For a two-finger laboratory gripper: the slide piece that ties a finger to its guide block and its rack. Two face each other in every gripper, 600 a year. Datum: guide block's middle for x, forward; finger's centreline for y, outward; z = 0 at the block's lower face.

- Block 20 mm wide; M3 threads at x = ±7.5, y = 1 and -9
- Racks hang with their tops at z = -4, by two M2 screws at y = ±4: at x = -35.2 on one side of the gripper, x = -21.8 on the other
- Finger's top face at z = -5.5; M3 screws at x = 14.5 and 21.5
- A spring's M2 post at (-15, 5), on one side
- End stops: an edge at y = -6 when shut, from x = 11.8 to 13.5; a wall at y = 8 when open
- The housing's walls at x = -38.5 and x = 10.5, along which the mount slides without touching
- A fixed plate at z = 0.5 for x below -20
- Up to 34 N at the jaw, 47.5 mm ahead of the block's middle and 58 mm below
- Dry use

Two sides, one part: the mount is symmetrical in thickness, so turned over it serves the other finger. It has both pairs of rack holes, one countersunk from each face, and each side uses its own pair. That saves a second drawing and any mix-up at assembly.

I mill it from 6061 and anodise it black. The body is 4 mm thick, as the racks' height asks, and 16 mm wide, so its side meets the open stop. A wing reaches to y = -13 for the block's inner screws.

In front, a tongue 12 mm wide carries the finger; its side is the shut stop. It is 7 mm thick, which puts the finger at the right height and gives its screws more thread. At 34 N, bending at its root is 34 x 37.5 / 168 mm³ = 8 MPa, and the twist from the jaw below adds about 14 MPa of shear. The step from 4 to 7 mm lies against the block's side and keeps the finger square while the screws are tightened.

The part in FreeCAD (millimetres):

```python
"""Finger mount. Turned over, it serves the other side. Its tongue is thicker, and the step is set against the side of the guide block.

Here the guide block's middle lies at x = 72.5, and z = 0 is the middle of the mount's thickness, 2 mm below the block's lower face."""

import math
import FreeCAD as App
import Part
from FreeCAD import Vector

WALL = 3
CLEAR = {2: 2.4, 2.5: 2.9, 3: 3.4, 4: 4.5, 5: 5.5, 6: 6.6}
CAP_HEAD = {2: 3.8, 2.5: 4.5, 3: 5.5, 4: 7, 5: 8.5, 6: 10}
SUNK_HEAD = 2.24
RAIL9_BLOCK_W, RAIL9_ALONG, RAIL9_ACROSS = 20, 10, 15  # 9 mm miniature rail: a block bears 11.8 N m in roll, 7.4 in pitch and yaw
GRIP_MOTOR_X = 44
GUIDE_X = 72.5
BLOCK_INSET = 4
MODULE = 0.5
GEAR_TEETH = 18
RACK_BACK = 5
RACK_SCREW_OFF = 2.2
RACK_SCREW_SPAN = 8
MOUNT_W, MOUNT_T, MOUNT_WING, TONGUE_END, TONGUE_W, TONGUE_T = 16, 4, 13, 98, 12, 7
FINGER_SCREWS = [(87, 0), (94, 0)]
SPRING_X = 57.5
SPRING_POST_Y = 5
UP, DOWN = Vector(0, 0, 1), Vector(0, 0, -1)


def plate(corners, thickness):
    """A plate about z = 0; its square corners are given as (x, y, radius), counterclockwise."""
    points = [Vector(x, y, 0) for x, y, r in corners]
    bends = []
    for i, (x, y, r) in enumerate(corners):
        p = points[i]
        u = (points[i - 1] - p).normalize()
        v = (points[(i + 1) % len(points)] - p).normalize()
        bends.append((p + u * r, p + (u + v) * (r * (1 - math.sqrt(0.5))), p + v * r))
    edges = []
    for i, (start, middle, end) in enumerate(bends):
        last = bends[i - 1][2]
        if last.distanceToPoint(start) > 1e-6:
            edges.append(Part.LineSegment(last, start).toShape())
        if corners[i][2]:
            edges.append(Part.Arc(start, middle, end).toShape())
    face = Part.Face(Part.Wire(edges))
    face.translate(Vector(0, 0, -thickness / 2))
    return face.extrude(Vector(0, 0, thickness))


def drill(points, level, d, depth, way=DOWN):
    """Cutters for holes that start at that level."""
    return [Part.makeCylinder(d / 2, depth, Vector(x, y, level), way) for x, y in points]


def countersink(points, level, d, depth, way=DOWN):
    head, hole = SUNK_HEAD * d / 2, CLEAR[d] / 2
    cones = [Part.makeCone(head, hole, head - hole, Vector(x, y, level), way) for x, y in points]
    return cones + drill(points, level, CLEAR[d], depth, way)


GEAR_R = MODULE * GEAR_TEETH / 2
TONGUE = (GUIDE_X + RAIL9_BLOCK_W / 2, TONGUE_END)
MOUNT_RACK_HOLES = [[(GRIP_MOTOR_X + a * (GEAR_R + RACK_SCREW_OFF), b * RACK_SCREW_SPAN / 2) for b in (-1, 1)] for a in (-1, 1)]  # for the rear and the front rack
GUIDE_SCREWS = [(GUIDE_X + a * RAIL9_ACROSS / 2, b * RAIL9_ALONG / 2 - BLOCK_INSET) for a in (-1, 1) for b in (-1, 1)]

wing = TONGUE[0] - RAIL9_BLOCK_W - 1
rear = GRIP_MOTOR_X - GEAR_R - RACK_BACK
bend = 1.7
tongue_corners = [
    (TONGUE[0], -TONGUE_W / 2, bend),
    (TONGUE[1], -TONGUE_W / 2, 0),
    (TONGUE[1], TONGUE_W / 2, 0),
    (TONGUE[0], TONGUE_W / 2, bend),
]
mount = plate([
    (rear, -MOUNT_W / 2, WALL),
    (wing, -MOUNT_W / 2, bend),
    (wing, -MOUNT_WING, 0),
    (TONGUE[0], -MOUNT_WING, 0),
    *tongue_corners,
    (TONGUE[0], MOUNT_W / 2, 0),
    (rear, MOUNT_W / 2, WALL),
], MOUNT_T)
tongue = plate([
    (TONGUE[0], -TONGUE_W / 2 - bend, 0),
    *tongue_corners,
    (TONGUE[0], TONGUE_W / 2 + bend, 0),
], TONGUE_T)
mount = mount.fuse(tongue).removeSplitter()

cutters = countersink(MOUNT_RACK_HOLES[0], MOUNT_T / 2, 2, MOUNT_T)
cutters += countersink(MOUNT_RACK_HOLES[1], -MOUNT_T / 2, 2, MOUNT_T, UP)
cutters += drill(GUIDE_SCREWS, MOUNT_T / 2, CLEAR[3], MOUNT_T)
# room for a screw's head
cutters += drill(GUIDE_SCREWS[-1:], TONGUE_T / 2, CAP_HEAD[3] + 1, (TONGUE_T - MOUNT_T) / 2)
cutters += drill(GUIDE_SCREWS[-1:], -TONGUE_T / 2, CAP_HEAD[3] + 1, (TONGUE_T - MOUNT_T) / 2, UP)
cutters += drill([(SPRING_X, SPRING_POST_Y)], MOUNT_T / 2, 2, MOUNT_T)
cutters += drill(FINGER_SCREWS, TONGUE_T / 2, 3, TONGUE_T)
for cutter in cutters:
    mount = mount.cut(cutter)

result = mount.removeSplitter()
Part.show(result)
```
